An ER25 collet in a driven spindle is closed by 1 mm, and later pulled out again, by this nut, which is tightened with 100 Nm and then presses with about 20 kN. Taking the spindle's mouth as zero and forward as plus, the spindle has an M32x1.5 thread from -1 to -11.8 mm and a 45 mm collar at -14; the open collet has a head of 26 mm diameter ending at +6.7, tapering forward at 30 degrees a side to +11.7, and behind the head a groove 22 mm across and 3.1 mm wide. The customer's wrench fits six slots on a 42 mm nut, chips and coolant strike it at up to 6,000 rpm, and one goes on each of 300 holders a year.

Closing by 1 mm takes 3.56 mm of travel in the 8 degree taper and 0.87 mm more on the 30 degree seat, 4.4 mm in all. I make the nut 20 mm long. Run home, it still has 1.6 mm to the collar, and about 10 mm of thread carry the load, against 7 mm when it starts to close.

To pull the collet out, a lip 1.1 mm thick stands in its groove. The lip's bore is 25.4 mm, set 0.8 mm off centre, so one side catches the 26 mm head by 1.1 mm while the slit collet can still be tipped and sprung in.

The six slots are 6 mm wide and 2.5 mm deep, open to the front for the cutter and for chips. The weakest section, through the slots and the thread relief, has about 470 mm², or 42 MPa at 20 kN.

It is turned from 16MnCr5, with slots and lip milled, then carburised thinly all over against wear, and the seat is ground.

The model, in build123d:

```python
"""Collet nut, as it stands on the open collet. z = 0 is the spindle's mouth, and z grows toward the collar, so forward is minus here."""

from math import radians, tan
from build123d import *

X = Vector(1, 0, 0)
Z = Vector(0, 0, 1)
EDGE = 0.5
NOSE_D = 32
COLLET_FRONT = -11.7
COLLET_D = 26
COLLET_HEAD = 5
HEAD_TAPER = 2 * tan(radians(30))
NUT_D, NUT_FRONT, NUT_BACK, NUT_FACE_D, NUT_CROWN, NUT_BORE = 42, -12, 8, 31, 2, 21.5
NUT_SLOTS = 6
NUT_SLOT_W = 6
NUT_SLOT_L = 13.5
NUT_SLOT_FLOOR = 18.5
NUT_LAND = COLLET_FRONT + COLLET_HEAD - (COLLET_D - NUT_BORE) / HEAD_TAPER
LIP_FROM, LIP_TO, LIP_D, LIP_SHIFT = -6.5, -5.4, 25.4, 0.8  # the slit collet's head springs past the lip
LIP_RECESS, NUT_RELIEF = (28.4, 1.1), (32.4, 2.65)


def spun(*points, mode=Mode.ADD, on=Plane.XY):
    """Revolves an outline of (diameter, z) about the normal of a plane."""
    with BuildSketch(on.location * Plane.XZ.location) as outline:
        Polygon(*[(d / 2, z) for d, z in points], align=None)
    revolve(outline.sketch, Axis(on.origin, on.z_dir), mode=mode)


def seat_d(z):
    """Diameter of the collet's 30 degree head at z."""
    return COLLET_D - HEAD_TAPER * (COLLET_FRONT + COLLET_HEAD - z)


recess_d, recess_at = LIP_RECESS[0], LIP_FROM - LIP_RECESS[1]
relief_d, relief_to = NUT_RELIEF[0], LIP_TO + NUT_RELIEF[1]
with BuildPart() as nut:
    spun((NUT_BORE, NUT_FRONT), (NUT_FACE_D, NUT_FRONT), (NUT_D, NUT_FRONT + NUT_CROWN), (NUT_D, NUT_BACK - EDGE),
         (NUT_D - 2 * EDGE, NUT_BACK), (NOSE_D, NUT_BACK), (NOSE_D, relief_to), (relief_d, relief_to), (relief_d, LIP_TO),
         (NUT_BORE, LIP_TO), (NUT_BORE, LIP_FROM), (recess_d, LIP_FROM), (recess_d, recess_at), (seat_d(recess_at), recess_at),
         (NUT_BORE, NUT_LAND))
    with BuildSketch(Plane.XY.offset(LIP_FROM)), Locations((LIP_SHIFT, 0)):
        Circle(LIP_D / 2)
    extrude(amount=LIP_TO - LIP_FROM, mode=Mode.SUBTRACT)
    for k in range(NUT_SLOTS):
        way = X.rotate(Axis.Z, k * 360 / NUT_SLOTS)
        with BuildSketch(Plane(way * NUT_SLOT_FLOOR + NUT_FRONT * Z, x_dir=Z, z_dir=way)):
            SlotOverall(2 * NUT_SLOT_L, NUT_SLOT_W)
        extrude(amount=NUT_SLOT_W, mode=Mode.SUBTRACT)

result = nut.part
```
